In a robot's wrist, a bevel pinion's bearing must stay clamped against its shim, or the tooth contact shifts. Distances count along the pinion's shaft from the point where the two bevel axes cross.

The bearing is sealed, 26 mm outside, and ends at 50. Only the outermost 2 mm of its face may be pressed. The casting behind it has an M28 × 1 thread from 52 to 60. A 14 mm spacer turns with the shaft through the middle. A gear sits from 90 onward, already fitted when the bearing is clamped, and has two 3 mm holes on a 22 mm circle for a tool.

Thrust on the bearing is about 140 N, in grease. We build two into each wrist, 2,000 a year.

The thrust is small, so the nut is there to hold a position. It is a ring of C45, turned and threaded in the lathe.

The thread covers 7 mm, from 53 to 60. Ahead of it a plain nose of 25.8 mm reaches past the end of the casting's thread to the bearing. The nose is hollowed to 22.5 mm over its first millimetre, so it presses on a band about 1 mm wide near the ring's outer edge and stays off the seal.

The bore is 17 mm, which clears the turning spacer by 1.5 mm all round.

No hexagon or slot could be reached behind the gear. Two blind 3 mm holes on the 22 mm circle, 4 deep, take the pins of a spanner pushed through the gear.

The wrist turns both ways and could work the nut loose, so its thread gets a drop of low-strength thread locker before it is screwed in.

The model, in CadQuery:

```python
"""Pinion nut."""

import math
import cadquery as cq

JIG_POINT = 118  # degrees
PINION_BACK = 50
THREAD_D, THREAD_START, THREAD_END = 28, PINION_BACK + 10, PINION_BACK + 3
RELIEF_D = 25.8
RECESS_D, RECESS_END = 22.5, PINION_BACK + 1
BORE_D = 17
EDGE = 0.3
SPANNER_CIRCLE, SPANNER_D, SPANNER_DEPTH = 22, 3, 4

# The (radius, z) corners, with a chamfer on each edge that stands out
profile = [
    (RELIEF_D / 2 - EDGE, PINION_BACK),
    (RELIEF_D / 2, PINION_BACK + EDGE),
    (RELIEF_D / 2, THREAD_END),
    (THREAD_D / 2 - EDGE, THREAD_END),
    (THREAD_D / 2, THREAD_END + EDGE),
    (THREAD_D / 2, THREAD_START - EDGE),
    (THREAD_D / 2 - EDGE, THREAD_START),
    (BORE_D / 2 + EDGE, THREAD_START),
    (BORE_D / 2, THREAD_START - EDGE),
    (BORE_D / 2, RECESS_END + EDGE),
    (BORE_D / 2 + EDGE, RECESS_END),
    (RECESS_D / 2, RECESS_END),
    (RECESS_D / 2, PINION_BACK + EDGE),
    (RECESS_D / 2 + EDGE, PINION_BACK),
]
nut = cq.Workplane("XZ").polyline(profile).close().revolve(360, (0, 0), (0, 1))

# Spanner holes, with the cone left by the drill point
r = SPANNER_D / 2
floor = THREAD_START - SPANNER_DEPTH
point = r / math.tan(math.radians(JIG_POINT / 2))
drill = (
    cq.Workplane("XZ")
    .polyline([(0, THREAD_START + 0.2), (r, THREAD_START + 0.2), (r, floor), (0, floor - point)])
    .close()
    .revolve(360, (0, 0), (0, 1))
)
for side in (1, -1):
    nut = nut.cut(drill.translate((0, side * SPANNER_CIRCLE / 2, 0)))

result = nut
```
